At the top of a wall printer's mast a rubber buffer must catch the carriage if its sensor fails. This part carries the buffer. Datum: the buffer's vertical axis, seen from the wall side; "beside" means toward the guide beam.

- Buffer: 25 mm across, M6 stud 10 mm long, pointing down. The carriage strikes it from below.
- Guide beam: its face lies 13 mm behind the axis and begins 32 mm beside it. It has two M5 threads, 41 mm beside the axis, one 16 mm above the other. The buffer's seat is 14 mm below their middle.
- A belt idler, 36 mm across, turns 36 mm beside the axis and 24 mm below the threads' middle. It begins 17 mm out from the beam's face. Its belt passes 19 mm beside the axis.
- Blow: 8.5 kg at 0.8 m/s, 2.7 J; about 900 N if the buffer gives 6 mm.
- Quantity: 200 a year.

The buffer hangs beside the beam, and the idler turns in front of the only place for the screws. So the block has two thicknesses: 26 mm at the buffer and 10 mm at the foot. With M5 cap heads 5 mm high on it, the foot still clears the idler by 2 mm.

It is milled from a 62 x 28 x 26 mm block of 6061, with one step, and anodised. The thick end has an underside of 28 x 26 mm, enough to back the 25 mm buffer, and stays 5 mm off the belt. Its M6 thread is blind, 11 mm deep for the 10 mm stud, and sits halfway through the 26 mm, which puts it 13 mm off the beam.

The blow bends the foot edgewise, where it is 28 mm high. At the screws the moment is 900 x 41 = 37 N m. With both 5.5 mm holes taken off, the section modulus is 784 mm³, so the stress is 47 MPa. The screws, 16 mm apart, take 37,000 / 16 = 2,300 N each sideways, about 160 MPa in shear, which class 8.8 bears.

The part in CadQuery (millimetres):

```python
"""Upper stop. z = 0 faces the wall; x = 0 is the buffer's axis; x points away from the guide beam, and y up. Its foot is thin, to pass the idler."""

import cadquery as cq

PITCH = {3: 0.5, 4: 0.7, 5: 0.8, 6: 1, 8: 1.25, 10: 1.5}  # metric coarse threads
CLEAR = {3: 3.4, 4: 4.5, 5: 5.5, 6: 6.6, 8: 9, 10: 10.5}

BEAM_Y = 412
BEAM_D = 60
BEAM_REAR = BEAM_Y + BEAM_D
SCAN_BUFFER, BUFFER_X, BUFFER_YS = (25, 20, 6, 10), 18, (416, 485)  # each takes 7 J, and the carriage has 2.7 J at full speed
UPPER_STOP, UPPER_STOP_FOOT, UPPER_STOP_SCREWS = (62, 28, 26), (34, 10), [(59, -8), (59, 8)]


def tap_blind(d, spot, depth):
    """Blind threads, with the tap drill three pitches deeper and its point."""
    core, deep = round(d - PITCH[d] + 0.01, 1), depth + 3 * PITCH[d]
    return (
        cq.Workplane("XY", origin=spot)
        .polyline([
            (0, 0),
            (d / 2, 0),
            (d / 2, depth),
            (core / 2, depth),
            (core / 2, deep),
            (0, deep + 0.3 * core),
        ])
        .close()
        .revolve(360, (0, 0), (0, 1))
    )


(w, h, t), (foot_w, foot_t) = UPPER_STOP, UPPER_STOP_FOOT
left = (w - foot_w) / 2

stop = (
    cq.Workplane("XY")
    .box(w, h, t)
    .edges("|Z")
    .fillet(2)
    .translate((left - w / 2, 0, -t / 2))
)
stop = stop.cut(
    cq.Workplane("XY", origin=(left - w, -h / 2, foot_t - t))
    .box(foot_w, h, t - foot_t, centered=False)
)
stop = stop.cut(
    cq.Workplane("XY", origin=(0, 0, foot_t - t))
    .pushPoints([(BUFFER_X - x, y) for x, y in UPPER_STOP_SCREWS])
    .circle(CLEAR[5] / 2)
    .extrude(-foot_t)
)
stop = stop.cut(tap_blind(SCAN_BUFFER[2], (0, -h / 2, BUFFER_YS[1] - BEAM_REAR - t), SCAN_BUFFER[3] + 1))

result = stop
```
